Two of these go in the nose of each craft, 200,000 a year. The part closes an oval window, lets a lamp shine forward and holds that lamp.

Datum: the window's centre on the inner face of the nose wall, with z pointing out. The wall is 1 mm thick. The window is 16.3 x 6.1 mm with round ends. The lamp is a standard 3 mm LED, 5.2 mm long with a 3.8 mm flange 1 mm thick at its back. Its tip is to sit at z 0. The floor lies 6.25 mm below the centre and the roof 6.2 mm above it. An arm's hinge ring, 8.4 mm across, stands 6.7 mm to one side with its axis 8 mm behind the wall. The part goes in from inside and must not be pushed out through the window by a knock. It sees daylight, fingers and pocket dust.

Light has to get through and the lamp has to stay put, so one clear polycarbonate moulding does both. The mould is polished.

The front is a 16.2 x 6 mm oval that fills the window and stands 0.1 mm proud of the wall, with its edge rounded to 0.3 mm. Behind the wall a flange, 17.8 x 7.6 mm and 1 mm thick, bears about 0.75 mm all round, so a knock can't drive the lens out. The flange stays clear of the hinge ring. The part is glued there.

The back is hollowed to leave a 1 mm front. From its middle a round collar, 5.2 mm across, runs back 4.2 mm. Its 3.12 mm bore takes the LED, whose flange seats on the collar's end, and that puts the tip at the datum. The bore is a loose fit, so a drop of glue keeps the LED from sliding out backward. The mould parts behind the flange and needs no slides.

The part in build123d (millimetres):

```python
"""Headlight lens. Its origin is on the flange, which bears inside the nose; z points out."""

from build123d import *

DRAFT = 0.55
END_WALL = 1
LENS_W = 16.2
LENS_H = 6
LENS_WALL = 1
LED_D = 3
LED_FLANGE = 1
LED_L = 5.2


def level(z):
    return Plane.XY.offset(z)


LENS_COLLAR = LED_L - LED_FLANGE

with BuildPart() as lens:
    with BuildSketch():
        SlotOverall(LENS_W, LENS_H)
    extrude(amount=END_WALL + 0.1)
    fillet(lens.faces().sort_by(Axis.Z)[-1].edges(), 0.3)
    with BuildSketch():                 # flange and the lamp's collar
        SlotOverall(LENS_W + 1.6, LENS_H + 1.6)
    extrude(amount=-LENS_WALL)
    with BuildSketch(level(-LENS_WALL)):
        SlotOverall(LENS_W - 2 * LENS_WALL, LENS_H - 2 * LENS_WALL)
    extrude(amount=LENS_WALL + 0.1, taper=3, mode=Mode.SUBTRACT)
    with BuildSketch(level(0.1)):
        Circle(LED_D / 2 + LENS_WALL + 0.1)
    extrude(amount=-LENS_COLLAR - 0.1, taper=DRAFT)
    with BuildSketch(level(-LENS_COLLAR)):
        Circle(LED_D / 2 + 0.06)
    extrude(amount=LENS_COLLAR + 0.1, taper=DRAFT, mode=Mode.SUBTRACT)

result = lens.part
```
